This is the last wheel of a toy robot's drive. It passes torque to its shaft only through a dry rubber O-ring, which must slip at about 17 N mm.

Heights are from the lower edge of the teeth. An acetal pinion drives it from 0 to 2.8: 10 teeth, module 0.5, 20 degrees, shift +0.4, centres 9.5 mm apart. The steel shaft is 2 mm, and its head, 3.4 mm across, has its underside at 2.5. Another wheel turns above 2.8, as near as 2.2 mm to the axis.

Below, a hub fixed to the shaft carries the ring, 4 × 1.5 mm, on a 4.2 mm seat that ends at -1.3. Under the ring is a flange, 6.7 mm across, with its top at -3.5. Squeezed by 15 per cent, the ring grips with 0.6 N per millimetre of seat. 478 rpm; 200,000 a year.

Gear and clutch drum are one PA6 moulding, nylon because the pinion is acetal. The centres and the pinion fix 28 teeth with a shift of -0.4, on a face 2.5 mm wide.

The drum's bore sets the clutch. At 6.7 mm it leaves (6.7 - 4.2) / 2 = 1.25 mm for a cord that is slightly under 1.5 mm once stretched, which is the 15 per cent. The ring then slips at its smaller radius: 0.6 × π × 4.2 × 2.1 = 17 N mm. The drum wall is 1.2 mm, and its rim ends at -3.3, 0.2 mm above the flange, so the ring cannot escape.

A 2.15 mm bore turns freely on the shaft. The drum's roof lies at -1.2, so between hub and head the gear floats by 0.1 mm. The upper web is sunk by 1.2 mm outside a small hub that meets the shaft's head; the gate sits there, below the sweep of the next wheel.

The model, in build123d:

```python
"""Output gear."""

from math import acos, cos, degrees, pi, radians, sin, tan
from build123d import *

DRAFT = 0.6  # degrees, on walls, ribs and bosses
RIB = 1.2  # root of a rib
PLAY = 0.2  # between moulded pieces that pass each other
PIN_RUN = 0.15
SHAFT_D = 2
SHAFT_HEAD = 3.4
MODULE = 0.5
WHEEL_TEETH = 28
SHIFT = 0.4
BACKLASH = 0.05
FACE = 2.5
GEAR_Z = 6.8  # lower edge of the teeth, above the robot's underside; CLUTCH_Z and CLUTCH_TOP count from there too
WEB_SUNK = 1.2
CLUTCH_DRUM = 6.7
CLUTCH_Z = 2.3
CLUTCH_TOP = 5.6
CLUTCH_FLANGE = 1


def polar(r, angle, about=(0, 0)):
    return about[0] + r * cos(radians(angle)), about[1] + r * sin(radians(angle))


def lean(height, draft=DRAFT):
    return abs(height) * tan(radians(draft))


def post(at, d, root, tip, draft=DRAFT):
    """A round boss, or the core of a bore: d at height root, with draft toward tip."""
    plane = Plane((*at, root), z_dir=(0, 0, 1 if tip > root else -1))
    if draft:
        return Solid.make_cone(d / 2, d / 2 - lean(tip - root, draft), abs(tip - root), plane)
    return Solid.make_cylinder(d / 2, abs(tip - root), plane)


def bore(at, d, start, end):
    return post(at, d, start, end, 0)


def mouth(at, d, z, into, size=0.3):
    """The lead-in of a hole that runs from z up (into = 1) or down (-1)."""
    return post(at, d + 2 * size, z, z + into * size, 45)


def pilot(at, d, start, end):
    """A hole with a lead-in at its start."""
    return bore(at, d, start, end).fuse(mouth(at, d, start, 1 if end > start else -1))


def gear_outline(teeth, module, shift, backlash, addendum=1.0):
    """Involute teeth of 20 degrees, the first one on +x."""
    pitch = module * teeth / 2
    base, tip, root = pitch * cos(radians(20)), pitch + module * (addendum + shift), pitch - module * (1.25 - shift)
    involute = lambda r: degrees(tan(acos(base / r)) - acos(base / r))
    thick = degrees((module * (pi / 2 + 2 * shift * tan(radians(20))) - backlash) / (2 * pitch)) + involute(pitch)
    start = max(base, root)
    radii = [start + (tip - start) * (k / 4) ** 1.6 for k in range(5)]
    foot, step = thick - involute(start), 360 / teeth
    with BuildSketch() as outline:
        with BuildLine():
            for middle in (k * step for k in range(teeth)):
                for side in (-1, 1):
                    Spline(*[polar(r, middle + side * (thick - involute(r))) for r in radii])
                    if root < base:
                        Line(polar(root, middle + side * foot), polar(base, middle + side * foot))
                ThreePointArc(*[polar(tip, middle + side * (thick - involute(tip))) for side in (-1, 0, 1)])
                ThreePointArc(*[polar(root, middle + turn) for turn in (foot, step / 2, step - foot)])
        make_face()
    return outline.sketch


def wheel_outline(teeth):
    return gear_outline(teeth, MODULE, -SHIFT, BACKLASH)


rim, roof = CLUTCH_Z + CLUTCH_FLANGE + PLAY - GEAR_Z, CLUTCH_TOP - GEAR_Z
with BuildPart() as gear:
    with BuildSketch():
        add(wheel_outline(WHEEL_TEETH))
    extrude(amount=FACE)
    add(post((0, 0), CLUTCH_DRUM + 2 * RIB, 0, rim))  # the clutch's drum
    add(pilot((0, 0), CLUTCH_DRUM, rim, roof), mode=Mode.SUBTRACT)
    with BuildSketch(Plane.XY.offset(FACE)):  # web between hub and rim
        Circle(MODULE * WHEEL_TEETH / 2 - 2)
        Circle(SHAFT_HEAD / 2 + 0.4, mode=Mode.SUBTRACT)
    extrude(amount=-WEB_SUNK, mode=Mode.SUBTRACT)
    add(bore((0, 0), SHAFT_D + PIN_RUN, roof, FACE), mode=Mode.SUBTRACT)
    add(mouth((0, 0), SHAFT_D + PIN_RUN, FACE, -1, 0.2), mode=Mode.SUBTRACT)

result = gear.part
```
